A folding stay on each side stops an attic hatch in its open position. This is the lower of its two bars, from the knee to the hatch.

Datum: the knee pivot, x toward the hatch.

- Pivots: 8 mm rivet shoulders, 4.6 mm long under the head, at x 0 and x 390. The second lies 23 mm further from the frame wall.
- At the knee the bar runs 0.3 mm from the upper bar. A stop stud, 10 mm across, bears on its edge at x 54 with 1.0 kN; the bars must stay face to face there.
- The stay pulls with 940 N. Its line of pull passes 50 mm from the bar at the stud.
- A balancing spring pulls with up to 510 N, 66 mm from the hatch pivot, through a hook of 4.2 mm wire. A second setting at 42 mm is wanted.
- 60,000 a year.

S355 strip, 25 × 4 mm, is stamped with round ends, bent, brushed at the edges and powder coated. At the stud the pull bends the bar edgewise: 940 × 50 = 47 Nm, or 113 MPa on 25 × 4. That leaves much of the 355 MPa yield for the spring's pull and for the sideways bending that the 23 mm offset brings, which a proof load must confirm.

The offset is one long ramp of 5.5°. It starts at x 68, past the stud, so the bars lie face to face there and the stud is loaded near its root. A step at the knee would put the stud's load 23 mm further out. The ramp ends near x 307, before the first spring hole, so the hook pulls on flat steel in either hole.

Pivot holes are 8.4 mm, which leaves play after coating. The spring holes are 7 mm, at x 324 and 348, so the hook's wire can turn in them.

CAD program (OpenSCAD, mm):

```openscad
// Lower stay.

$fn = 96;

STAY_T = 4;
PIVOT_HOLE = 8.4;
STAY_W = 25;
LOWER_L = 390;
SPRING_HOLES = [42, 66];
SPRING_HOLE = 7;
STAY_CRANK = 23;
STAY_CRANK_AT = 68;
STAY_CRANK_ANGLE = 5.5;

BEND_STEPS = 4;
EPS = 0.1;

// Sheet bent along a middle line, with its ends running on.
module strip(crank, first, last, width, t) {
    start = crank[0];
    step = crank[1];
    a = crank[2];
    end = start + 3 * t * tan(a / 2) + step / tan(a);

    function lower_bend(r, angle) =
        [start + r * sin(angle), 2 * t - r * cos(angle)];

    function upper_bend(r, angle) =
        [end - r * sin(angle), step - t + r * cos(angle)];

    rotate([90, 0, 0])
        linear_extrude(2 * width, center = true)
            polygon(concat(
                [[first, 0]],
                [for (i = [0 : BEND_STEPS]) lower_bend(2 * t, a * i / BEND_STEPS)],
                [for (i = [0 : BEND_STEPS]) upper_bend(t, a * (1 - i / BEND_STEPS))],
                [[last, step], [last, step + t]],
                [for (i = [0 : BEND_STEPS]) upper_bend(2 * t, a * i / BEND_STEPS)],
                [for (i = [0 : BEND_STEPS]) lower_bend(t, a * (1 - i / BEND_STEPS))],
                [[first, t]]
            ));
}

// A round-ended bar from its first hole to its last
module bar() {
    difference() {
        hull()
            for (x = [0, LOWER_L])
                translate([x, 0]) circle(d = STAY_W);
        for (x = [0, LOWER_L])
            translate([x, 0]) circle(d = PIVOT_HOLE);
        for (d = SPRING_HOLES)
            translate([LOWER_L - d, 0]) circle(d = SPRING_HOLE);
    }
}

intersection() {
    translate([0, 0, -EPS])
        linear_extrude(STAY_T + STAY_CRANK + 2 * EPS)
            bar();
    strip([STAY_CRANK_AT, STAY_CRANK, STAY_CRANK_ANGLE], -STAY_W, LOWER_L + STAY_W, STAY_W, STAY_T);
}
```
